Air must enter a generator's fuel tank through its screw cap, at the 5 litres an hour the engine burns, while splashed fuel stays inside. Under the cap's flat roof a groove 1 mm deep brings air in to 14.5 mm from the axis; this part must hold a foam plug, 39 mm across and 12 mm thick, over that point, and be held against the roof by a 3 mm rubber ring of 44 mm bore that seals on a neck of 52.5 mm bore. It has to pass the cap's thread, 55.7 mm at its crests, may hang 30 mm below the roof, and lives in gasoline vapour; 20,000 are needed a year.

The part is a shallow cup with a rim, moulded in acetal because of the fuel. The open side faces the roof and traps the foam.

The 54.6 mm rim passes the thread and is wider than the neck's bore, so it backs the rubber ring where the neck presses, by (54.6 - 52.5) / 2 = 1.05 mm all round when it sits in the middle. The cup is 42 mm outside, which fits through the ring's 44 mm bore, and 13.5 mm deep. With 1.5 mm walls that leaves just the foam's 39 x 12 mm.

Four ribs on the cup keep the baffle in the middle. A plain cup can shift (44 - 42) / 2 = 1 mm in the ring, which leaves the rim only 0.05 mm over the neck's edge on one side, and splashed fuel can then pass between ring and rim to the air groove. The ribs stand next to the rim, 3 mm high and 43.6 mm across. They cut the shift to 0.2 mm toward a rib and 0.2 / cos 45° = 0.28 mm between two, and keep at least 1.05 - 0.28 = 0.77 mm of rim behind the ring.

One 1.5 mm hole in the middle of the floor lets air in and splashed fuel run back. At 5 litres an hour the air passes it at 1.39 cm³/s / 1.77 mm² = 0.8 m/s, so it causes practically no suction in the tank. The sides of the cup and its ribs have 2 degrees of draft.

CAD program (FreeCAD, mm):

```python
"""Cap baffle. Shuts the foam in under the cap's roof; splashed fuel runs back through its hole.

z = 0 lies against the roof, and z points down into the neck.
"""

import math

import FreeCAD as App
import Part
from FreeCAD import Vector

VENT_CUP = (42, 13.5)
VENT_FLANGE = 54.6
VENT_WALL = 1.5
RIBS = (43.6, 1.5, 3)  # across, width and height; they centre the cup in the rubber ring's 44 mm bore


def dome(d, height, draft, r, inset=0):
    """A drafted body on z = 0 with a rounded crown; with inset, the room inside such a wall."""
    radius = d / 2 - inset
    h = height - inset
    body = Part.makeCone(radius, radius - h * math.tan(math.radians(draft)), h)
    crown = [e for e in body.Edges if e.BoundBox.ZMin > h / 2]
    return body.makeFillet(r - inset, crown)


def rib_pair(turn):
    """Two opposite ribs next to the rim, as one bar; the cup's room is cut out of it later."""
    across, width, height = RIBS
    x, y = across / 2, width / 2
    narrowing = height * math.tan(math.radians(2))
    x2, y2 = x - narrowing, y - narrowing
    # a wedge narrows along its y axis, so it is stood up afterwards
    bar = Part.makeWedge(-x, VENT_WALL, -y, -y2, -x2, x, VENT_WALL + height, y, y2, x2)
    bar.rotate(Vector(0, 0, 0), Vector(1, 0, 0), 90)
    bar.rotate(Vector(0, 0, 0), Vector(0, 0, 1), turn)
    return bar


CAP_BAFFLE = (*VENT_CUP, 2, 2)

flange = Part.makeCylinder(VENT_FLANGE / 2, VENT_WALL)
result = (
    flange.fuse(dome(*CAP_BAFFLE))
    .fuse(rib_pair(0))
    .fuse(rib_pair(90))
    .cut(dome(*CAP_BAFFLE, VENT_WALL))
    .cut(Part.makeCylinder(1.5 / 2, VENT_CUP[1]))
    .removeSplitter()
)
Part.show(result)
```
